- Outer cover inside the loop of a pool robot's track; keeps hands and leaves off the wheels and must come off for service without tools.
- Datum: front axle; x toward the rear axle (340.6 mm away), y across that line, z outward from the robot's middle.
- Track: inner outline is two arcs, radius 63.5 at the front and 30.5 at the rear, with their tangents; z 156 to 188. Lugs stand 4 mm further in, z 158 to 180.5. It moves, and a run can be pushed in 0.75 mm before the frame's rails bear it.
- Wheels: turning, outer faces at z 183.5; the rear one can float 0.8 mm outward, the front one 0.3 mm. Within 56 mm of its axle the front one is hollow, down to ribs at z 175.
- Fixed hub cap on the front axle: 36 mm across, z 178 to 179.6; its screw's head, 8 mm across, reaches z 183.
- Fixed frame plate, z 153.5 to 156.5: round sockets narrowing from 9.55 mm at their mouths, z 168, to 9.3 mm, at (250, ±17) and (108, ±22); slots 10.4 x 3.3 mm, outer edges at y ±16.1 for x 270 and ±32.1 for x 122.
- Bumps pool walls at 0.2 m/s with 8 kg; sun, chlorine.
- 80,000 a year.

No tools means no screws, so the panel is held by snaps and located by posts. ASA suits a sunlit outer face and is springy enough for clips.

Four hollow posts, tapering from 9.7 mm at the face to 9.0 mm at the tip, enter the frame's sockets with about 0.13 mm of play all round and take the sideways knocks. Four clips pass through the slots and hook 0.8 mm behind the plate. Their free arms are 31 mm long and about 2.2 mm thick, so snapping in strains them only 0.3%. The front end is far from all of these. Two short hooks therefore grip the hub cap by 0.4 mm, and four ribs stand on the cap to back the face.

No finger reaches the clips and hub hooks with the panel on, and square faces would lock it there for good. Their faces therefore slope at 45°, and a pull of about 70 N frees the panel, with the fingertips behind its rim where a run of the track is eased outward. Bent by its grip, each hub hook presses with about 14 N, its root's give included, and each clip with 1.2 N; at a friction of 0.35 the slope turns each newton into 2.1 N of pull, so 2.1 x (2 x 14 + 4 x 1.2) = 69 N. If the hub hooks gripped by 0.6 mm, it would take about 100 N.

The rim is 1 mm outside the wheels, or 0.2 mm when the rear one floats fully outward. Its outline follows the slack loop, set in 1.6 mm all round. Set in only 0.4 mm, it would have 0.17 mm left to the track at the front of one run, while the posts' play lets it swing 0.33 mm there and a run can be pushed in 0.75 mm. Now 1.37 mm is left there, or 0.29 mm with both at their worst, and at most 2.8 mm, at the two ends, which still keeps fingers out. The face is 2 mm thick, sunk 1.5 mm within a rounded border and ribbed behind. Slides form the barbs; the rest draws along z.

CAD program (build123d, mm):

```python
"""Side panel. The origin is on the front axle, but x points away from the rear axle, against the brief's x."""

import math
from build123d import *

WALL = 2.5
DRAFT = 1.0
RIB_DRAFT = 0.6
FRONT_Y, FRONT_R, REAR_Y, REAR_R = 153, 69.5, -186, 36.5  # axles, and radii over the cleats
WHEELBASE = math.hypot(FRONT_Y - REAR_Y, FRONT_R - REAR_R)
RAKE = math.degrees(math.asin((FRONT_R - REAR_R) / WHEELBASE))
CLEAT = 3.5
BAND = 2.5
TRACK_STRETCH = 1.2  # the wheels stretch each end of the loop by so much, which gives 10 N in each run
UNDER_TRACK = CLEAT + BAND
STUB_END = 177.1
CAP_R, CAP_STEP = 18, 0.9
FRAME_IN = 153.5
FRAME_OUT = 156.5
PANEL_POSTS = [(-250, 17), (-250, -17), (-108, 22), (-108, -22)]  # along and across the line of the axles
PANEL_CLIPS, CLIP_WIDTH = [(-270, 16), (-122, 32)], 10  # each above and below that line
PANEL_IN = 184.5
PANEL_OUT = 191.5
POST_D = 9.7


def lean(height, angle=DRAFT):
    return abs(height) * math.tan(math.radians(angle))


def polar(r, angle, z=0):
    return Vector(r * math.cos(math.radians(angle)), r * math.sin(math.radians(angle)), z)


def outline(points, radius=0):
    """A polygon; radius rounds every corner, or one radius is given for each."""
    face = Face(Wire.make_polygon(points))
    for point, r in zip(points, radius if isinstance(radius, list) else [radius] * len(points)):
        if r:
            face = face.fillet_2d(r, [face.vertices().sort_by_distance(point)[0]])
    return face


def drafted(face, z0, z1, draft=DRAFT):
    """A face that lies at z0, extruded to z1 and narrowing by the draft."""
    solid = Solid.extrude(Pos(0, 0, z0) * face, (0, 0, z1 - z0))
    return solid.draft([f for f in solid.faces() if abs(f.normal_at().Z) < 0.5], Plane((0, 0, z0), z_dir=(0, 0, z1 - z0)), draft) if draft else solid


def slab(width, length, radius, z0, z1, at=(0, 0), draft=DRAFT):
    """A rounded block that has its sizes at z0 and narrows toward z1."""
    return drafted(outline([(at[0] + a * width / 2, at[1] + b * length / 2) for a, b in ((-1, -1), (1, -1), (1, 1), (-1, 1))], radius), z0, z1, draft)


def peg(d, z0, z1, at=(0, 0), draft=RIB_DRAFT):
    """A round post or core pin that has its diameter at z0 and narrows toward z1."""
    seat = Plane((at[0], at[1], z0), x_dir=(1, 0, 0), z_dir=(0, 0, z1 - z0))
    return Solid.make_cone(d / 2, d / 2 - lean(z1 - z0, draft), abs(z1 - z0), seat) if draft else Solid.make_cylinder(d / 2, abs(z1 - z0), seat)


def across(face, x0=-260, x1=260):
    """A profile (y, z), drawn out along x."""
    return Solid.extrude(Plane.YZ.offset(x0) * face, (x1 - x0, 0, 0))


def rib(a, b, root, z0, z1, draft=RIB_DRAFT):
    """A straight rib from a to b that thins from z0 toward z1."""
    way = Vector(b) - Vector(a)
    return Pos((Vector(a) + Vector(b)) / 2) * Rot(0, 0, math.degrees(math.atan2(way.Y, way.X))) * slab(way.length, root, 0, z0, z1, draft=draft)


def flipped(shape):
    return shape.mirror(Plane.YZ)


def pair(*shapes):
    return [s for shape in shapes for s in (shape, flipped(shape))]


TRACK_ENDS = polar(-TRACK_STRETCH, -RAKE), Vector(-WHEELBASE, 0) + polar(TRACK_STRETCH, -RAKE)


def teardrop(inset):
    """The slack track's outline less inset, with the front axle at the origin and the rear one toward -x."""
    front, rear, (nose, back) = FRONT_R - inset, REAR_R - inset, TRACK_ENDS
    a, b, c, d = nose + polar(front, -90 - RAKE), nose + polar(front, 90 + RAKE), back + polar(rear, 90 + RAKE), back + polar(rear, -90 - RAKE)
    return Face(Wire([Edge.make_three_point_arc(a, nose + Vector(front, 0), b), Edge.make_line(b, c), Edge.make_three_point_arc(c, back - Vector(rear, 0), d), Edge.make_line(d, a)]))


edge, field = UNDER_TRACK + 1.6, PANEL_OUT - 1.5  # the rim clears a run that is pushed in, whatever the posts' play
with BuildPart() as panel:
    add(drafted(teardrop(edge), PANEL_IN, PANEL_OUT))
    fillet(panel.faces().sort_by(Axis.Z)[-1].edges(), 3)
    add(drafted(teardrop(edge + 9), PANEL_OUT, field, 68), mode=Mode.SUBTRACT)
    add(drafted(teardrop(edge + 2.2), PANEL_IN, field - 2), mode=Mode.SUBTRACT)
    add([rib((-WHEELBASE + 18, side * 8), (-15.5, side * 20.3), 1.4, field - 2, PANEL_IN + 0.5) for side in (1, -1)])
    rim, face = STUB_END + CAP_STEP - 0.1, STUB_END + WALL + 0.1  # two hooks snap over the wheel's cap, with faces at 45 degrees that let go under a pull, and four ribs stand on it
    side = outline([(CAP_R - 0.8, field - 2), (CAP_R - 0.65, face), (CAP_R + 0.1, face), (CAP_R + 0.1, rim + 0.1), (CAP_R - 0.4, rim - 0.4), (CAP_R - 0.4, rim - 0.7), (CAP_R + 0.1, rim - 2.3),
                    (CAP_R + 1.3, rim - 2.3), (CAP_R + 1.45, field - 2)])
    add(pair(Solid.extrude(Plane.XZ.offset(CLIP_WIDTH) * side, (0, 2 * CLIP_WIDTH, 0)) & slab(60, CLIP_WIDTH, 0, field - 2, rim - 3, draft=RIB_DRAFT)))
    add([rib(polar(7, a), polar(CAP_R, a), 1.4, field - 2, face) for a in range(45, 360, 90)])
    add([rib(polar(CAP_R + 3, a), polar(FRONT_R - edge - 5, a), 1.4, field - 2, PANEL_IN + 0.5) for a in range(-120, 121, 40)])
    add([peg(POST_D, field - 2, FRAME_OUT, at) - peg(POST_D - 3, FRAME_OUT, field - 2, at) for at in PANEL_POSTS])  # these stand in the frame's sockets
    catch = FRAME_IN - 0.2
    for x, y in PANEL_CLIPS:  # these hook behind the frame, with the same slope
        side = outline([(y - 2.2, field - 2), (y - 1.8, catch - 3), (y - 0.8, catch - 3), (y + 0.9, catch - 0.8), (y, catch + 0.1), (y, PANEL_IN), (y + 1, PANEL_IN), (y + 1.1, field - 2)])
        clip = across(side, x - CLIP_WIDTH, x + CLIP_WIDTH) & slab(CLIP_WIDTH, 20, 0, field - 2, catch - 4, (x, y), RIB_DRAFT)
        add([clip, clip.mirror(Plane.XZ)])

result = panel.part
```
